This shell holds the left foot, 250 mm long and 85 mm wide, in a leg brace for a 75 kg wearer who at times stands on one foot. Measure from the floor under the ankle axis, at mid-foot. A 3 mm steel stirrup passes under the shell, 4 to 7 mm up, with a tongue reaching 145 mm forward; its sides rise with inner faces 48.5 mm out. Its 5 mm rivets sit 22 mm either side at 10 mm back, on the centre line 65 and 125 mm forward, and in each side 38 mm up at 1 mm forward and 30 mm up at 20 mm back. Strap rivets sit about 40 mm up, 34 and 109 mm forward outside, 42 and 116 mm inside. The ankle joints swing down to 60 mm. A 4 mm outsole, a 25 mm heel sensor with two wires, 15 mm back, and a half-round heel counter of 37.5 mm radius also fit. The counter is 16 mm high, centred 14 mm back and 57 mm up, and a 5 mm rivet holds each side of it, 12° behind the crosswise line. Twenty a year, each to one foot.

Every shell follows one wearer's foot, so a mould would serve once. I print it in PA12 powder, which also gives me the recesses for nothing.

The walls are 3.5 to 4 mm, but only about 2.5 mm beside the ball of the foot, where the shell is cut flat 48.5 mm out. The footbed lies 14 mm above the floor. The stirrup beds in a recess with 0.4 mm of play, which leaves 7 mm of nylon over the steel. At the stirrup's side rivets the wall thickens to 8.5 mm on 16 mm bosses, and each rivet lies in a 1.5 mm well so that it can't press on skin that feels nothing. The shell itself mustn't either. The bosses stand up to 3 mm into the shoe, and a 3 mm lump presses even with round edges, so the wall slopes up to each at 1 in 5, which takes 15 mm for those 3 mm. The mouths of the wells are rounded to 1 mm. The heel counter covers its own two bosses.

The rim prints with square edges, and so does the wall where the wells 20 mm back cut into its curve. I have both rounded to 1 mm by hand before any rivet goes in, which is little work on twenty shells a year. A shell with an edge that still snags a cotton swab isn't fitted.

The rim dips to 56 mm at the sides, under the swinging ankle joints, and rises to 72 mm behind the heel. Over the toes it drops low, so a limp foot can be laid in from above. The toe turns up 8° for stepping.

The heel sensor has a pocket 1.5 mm deep, and a groove leads its wires out through the outer wall. Two shallow grooves run round the outside.

The model, in CadQuery:

```python
"""Left foot shell."""

import math
import cadquery as cq

ANKLE_Z = 75
ANKLE_HALF = 50
OUT = {"inner": -1, "outer": 1}
RIVET_HOLE = 5.1
HEEL_Y, TOE_Y, SHOE_HALF = 60, -210, 50
SHOE_PLAN = [(0, HEEL_Y), (29, 50), (43, 24), (46, -10), (47, -60), (SHOE_HALF, -125), (42, -170), (21, -201), (-4, TOE_Y), (-29, -199), (-45, -169), (-SHOE_HALF, -128),
             (-47, -80), (-45, -35), (-45, 0), (-42, 26), (-28, 50)]
SOLE_T = 4
FOOTBED_Z = 14
SHOE_WALL = 4
SHOE_SECTIONS = [(SOLE_T, 4, 12, 3), (FOOTBED_Z, 1, 4, 0), (40, 0, 0, 0), (80, 3, 5, 0)]
TOE_BREAK, TOE_R, TOE_SPRING = -150, 200, 8
SHOE_RIM = {"outer": [(24, 72, 10), (8, 56, 10), (-42, 56, 20), (-72, 33, 20), (-110, 57, 18), (-168, 18, 20)],
            "inner": [(24, 72, 10), (8, 56, 10), (-60, 58, 60), (-125, 60, 30), (-176, 19, 20)]}
TOE_RIM_Z = 24
STIRRUP_T, STIRRUP_W, STIRRUP_R = 3, 20, 4.5
STIRRUP_HEEL, STIRRUP_RIVETS, STIRRUP_BASE = (31, 20, 41), [(-1, 38), (20, 30)], 24  # its heel wing: y, from z, to z; the rear of its base
SHOE_LAND = ANKLE_HALF - STIRRUP_T / 2
TONGUE_ROOT, TONGUE_TIP, TONGUE_REACH = 72, 28, 145  # the stirrup's tongue runs past the ball of the foot, and carries the ankle joints' moment
SOLE_RIVETS, RECESS_PLAY, RIVET_WELL = [(-22, 10), (22, 10), (0, -65), (0, -125)], 0.4, (12, 1.5)  # rivets lie sunk inside the shoe
WELT_Z, WELT_W, WELT_DEEP = 13, 1.5, 1  # a groove round the outside, just below the footbed
WEDGE_SEAM = [(-112, 12), (-98, 22), (70, 35)]  # a second groove rises from it toward the heel: y and z of its lower edge
INSIDE_LAND, BALL_LAND, BOSS_D, BOSS_SLOPE = 40, 44, 16, 5  # the wall slopes up to each boss, 1 in 5
MOUTH_R, MOUTH_LIFT = 1, 0.05  # the round of each well's mouth, and how far clear of the land it ends, for a clean cut
HEEL_CENTRE_Y, HEEL_LAND, HEEL_RIVET_Z, HEEL_RIVET_TURN = 14, 44, 57, 12  # the heel rivets stand square to the wall
COUNTER_R = 37.5
COUNTER_T = 2
SENSOR_Y = 15
SENSOR_D = 25
SENSOR_SINK = 1.5
WIRE_EXIT_Y = -16
WIRE_BEND = 10
WIRE_WAY = (3.5, 3)
WIRE_Z = FOOTBED_Z - 0.7
FOOT_STRAPS = {"ankle": ((-34, 40), 48, 100, -20, (68, 8, 0)), "toe": ((-109, 39), 14, 92, -8, (54, 18, 16))}
FOOT_LOOPS = {"ankle": ((-42, 42), 55), "toe": ((-116, 42), 62)}


def beside(x, v=0, w=0, out=1):
    """A place on the shoe's side: its z points along out * x, its y up."""
    return cq.Plane((x, v, w), (0, out, 0), (out, 0, 0))


def rounded(corners, plane="XY"):
    """An outline through corners (x, y, radius), ready to extrude from plane."""
    face = cq.Face.makeFromWires(cq.Wire.makePolygon([cq.Vector(x, y, 0) for x, y, _ in corners], close=True))
    for x, y, radius in corners:
        if radius:
            corner = min(face.Vertices(), key=lambda v: (v.Center() - cq.Vector(x, y, 0)).Length)
            face = face.fillet2D(radius, [corner])
    sketch = cq.Workplane(plane)
    return sketch.newObject([face.outerWire().moved(sketch.plane.location)]).toPending()


def shoe_plan(z, sides, heel, toe, inset=0):
    """The shoe's outline at one of its sections, drawn in further by inset."""
    front, rear = TOE_Y + toe + inset, HEEL_Y - heel - inset
    return [(x * (1 - (sides + inset) / SHOE_HALF), front + (y - TOE_Y) * (rear - front) / (HEEL_Y - TOE_Y), z) for x, y in SHOE_PLAN]


SOLE_PLANE = cq.Plane((0, 0, 0), (0, -1, 0), (-1, 0, 0))


def under(z):
    """All that lies below a layer of the sole."""
    radius, turn = TOE_R - z, math.radians(TOE_SPRING)
    run = TOE_BREAK - TOE_Y
    a, b, c = [(-TOE_BREAK + radius * math.sin(t), TOE_R - radius * math.cos(t)) for t in (0, turn / 2, turn)]
    end, rise = c[0] + run * math.cos(turn), c[1] + run * math.sin(turn)
    return (
        cq.Workplane(SOLE_PLANE)
        .polyline([c, (end, rise), (end, -10), (-2 * HEEL_Y, -10), (-2 * HEEL_Y, z), a])
        .threePointArc(b, c)
        .close()
        .extrude(2 * SHOE_HALF, both=True)
    )


def shoe_body(sections, inset):
    outlines = [cq.Edge.makeSpline([cq.Vector(*p) for p in shoe_plan(*row, inset)], periodic=True) for row in sections]
    return cq.Workplane(obj=cq.Solid.makeLoft([cq.Wire.assembleEdges([outline]) for outline in outlines]))


def shoe_rivets():
    """Each rivet through the shoe's side walls: its side, y, z, and the x of its inner and outer land."""
    rivets = [(way, y, z, INSIDE_LAND, SHOE_LAND) for way in (-1, 1) for y, z in STIRRUP_RIVETS]
    for way, table in ((1, FOOT_STRAPS), (-1, FOOT_LOOPS)):
        rivets += [(way, *row[0], INSIDE_LAND if strap == "ankle" else BALL_LAND, SHOE_LAND) for strap, row in table.items()]
    return rivets


def shoe_seams():
    welt, core = under(WELT_Z).cut(under(WELT_Z - WELT_W)), shoe_body(SHOE_SECTIONS, WELT_DEEP)
    wedge = (
        cq.Workplane("YZ")
        .polyline([*WEDGE_SEAM, *[(y - WELT_W / 2, z + WELT_W) for y, z in WEDGE_SEAM[:0:-1]], (WEDGE_SEAM[0][0] - 2 * WELT_W, WEDGE_SEAM[0][1])])
        .close()
        .extrude(2 * SHOE_HALF, both=True)
    )
    return welt.union(wedge).cut(core)


def stirrup_bed():
    """The room for the stirrup's base and its long tongue, under the shoe."""
    half = STIRRUP_W / 2
    right = [(TONGUE_TIP / 2, -TONGUE_REACH, 10), (TONGUE_ROOT / 2, -half, 8), (ANKLE_HALF, -half, 0), (ANKLE_HALF, STIRRUP_BASE, 0)]
    left = [(-x, y, r) for x, y, r in right[::-1]]
    return rounded(right + left, cq.Plane((0, 0, SOLE_T + STIRRUP_T))).offset2D(RECESS_PLAY).extrude(-2 * STIRRUP_T)


room = shoe_body([(z + dz, *rest) for (z, *rest), dz in zip(SHOE_SECTIONS[1:], (-1, 0, 1))], SHOE_WALL).cut(under(FOOTBED_Z))
for way, y, z, inner, outer in shoe_rivets():  # the slopes take their room from the foot's side of the wall
    room = room.cut(cq.Workplane(obj=cq.Solid.makeCone(
        BOSS_D / 2 + 1, BOSS_D / 2 + 1 + BOSS_SLOPE * (outer - inner), outer - inner, cq.Vector(way * inner, y, z), cq.Vector(way, 0, 0))))

# a rivet's well and the free space over it; the land is z = 0, and +z goes into the wall
well = rounded([(0, -2 * SHOE_WALL, 0), (BOSS_D / 2 - 0.5, -2 * SHOE_WALL, 0), (BOSS_D / 2 - 0.5, -MOUTH_LIFT, 0), (RIVET_WELL[0] / 2, -MOUTH_LIFT, MOUTH_R),
                (RIVET_WELL[0] / 2, RIVET_WELL[1], 0), (0, RIVET_WELL[1], 0)], "XZ").revolve(360, (0, 0, 0), (0, 1, 0)).val()

wing, low, high = STIRRUP_HEEL
foot = SOLE_T + STIRRUP_T + STIRRUP_R
land = rounded([(-STIRRUP_W / 2, foot, 0), (STIRRUP_BASE, foot, 0), (wing, low, 10), (wing, high, 10), (-STIRRUP_W / 2, high, 0)], "YZ").extrude(SHOE_LAND, both=True)

shell = shoe_body(SHOE_SECTIONS, 0).cut(shoe_seams()).union(land).cut(room).cut(under(SOLE_T))

for bar, rim in SHOE_RIM.items():  # cut square; the rim is rounded by hand once the shell is printed
    above = rounded([(2 * HEEL_Y, rim[0][1], 0), *rim, (TOE_Y - 5, TOE_RIM_Z, 0), (TOE_Y - 5, 2 * ANKLE_Z, 0), (2 * HEEL_Y, 2 * ANKLE_Z, 0)], "YZ")
    shell = shell.cut(above.extrude(OUT[bar] * 2 * SHOE_HALF))

for way, y, z, inner, outer in shoe_rivets():
    seat = beside(way * inner, y, z, way)
    shell = (
        shell.union(cq.Workplane(seat).circle(BOSS_D / 2).extrude(outer - inner))
        .cut(cq.Workplane(seat).circle(RIVET_HOLE / 2 + 0.1).extrude(2 * SHOE_WALL + 2))
        .cut(cq.Workplane(obj=well.moved(seat.location)))
    )

cos, sin = math.cos(math.radians(HEEL_RIVET_TURN)), math.sin(math.radians(HEEL_RIVET_TURN))
for way in (-1, 1):
    seat = cq.Plane((way * HEEL_LAND * cos, HEEL_CENTRE_Y + HEEL_LAND * sin, HEEL_RIVET_Z), (0, 0, 1), (way * cos, sin, 0))
    depth = HEEL_LAND - COUNTER_R + COUNTER_T
    shell = (
        shell.union(cq.Workplane(seat).circle(BOSS_D / 2).extrude(-depth))
        .cut(cq.Workplane(seat).circle(RIVET_HOLE / 2 + 0.1).extrude(-depth))
    )
shell = shell.cut(cq.Workplane(origin=(0, HEEL_CENTRE_Y, HEEL_RIVET_Z)).circle(COUNTER_R).extrude((BOSS_D + 1) / 2, both=True))
shell = shell.intersect(cq.Workplane().box(2 * SHOE_LAND, 1000, 1000))

shell = shell.cut(stirrup_bed())  # the stirrup's bed
for x, y in SOLE_RIVETS:
    seat = cq.Plane((x, y, FOOTBED_Z), (1, 0, 0), (0, 0, -1))
    shell = (
        shell.cut(cq.Workplane(seat).circle(RIVET_HOLE / 2 + 0.1).extrude(FOOTBED_Z))
        .cut(cq.Workplane(obj=well.moved(seat.location)))
    )
shell = shell.cut(cq.Workplane(origin=(0, SENSOR_Y, FOOTBED_Z)).circle(SENSOR_D / 2 + RECESS_PLAY).extrude(-SENSOR_SINK))

wire_start = SENSOR_Y - SENSOR_D / 2 + 1
wire_way = (
    cq.Workplane(origin=(0, 0, WIRE_Z))
    .moveTo(0, wire_start)
    .lineTo(0, WIRE_EXIT_Y + WIRE_BEND)
    .tangentArcPoint((WIRE_BEND, -WIRE_BEND))
    .lineTo(SHOE_HALF, WIRE_EXIT_Y)
)
shell = shell.cut(cq.Workplane("XZ", origin=(0, wire_start, WIRE_Z)).rect(*WIRE_WAY).sweep(wire_way))

result = shell
```
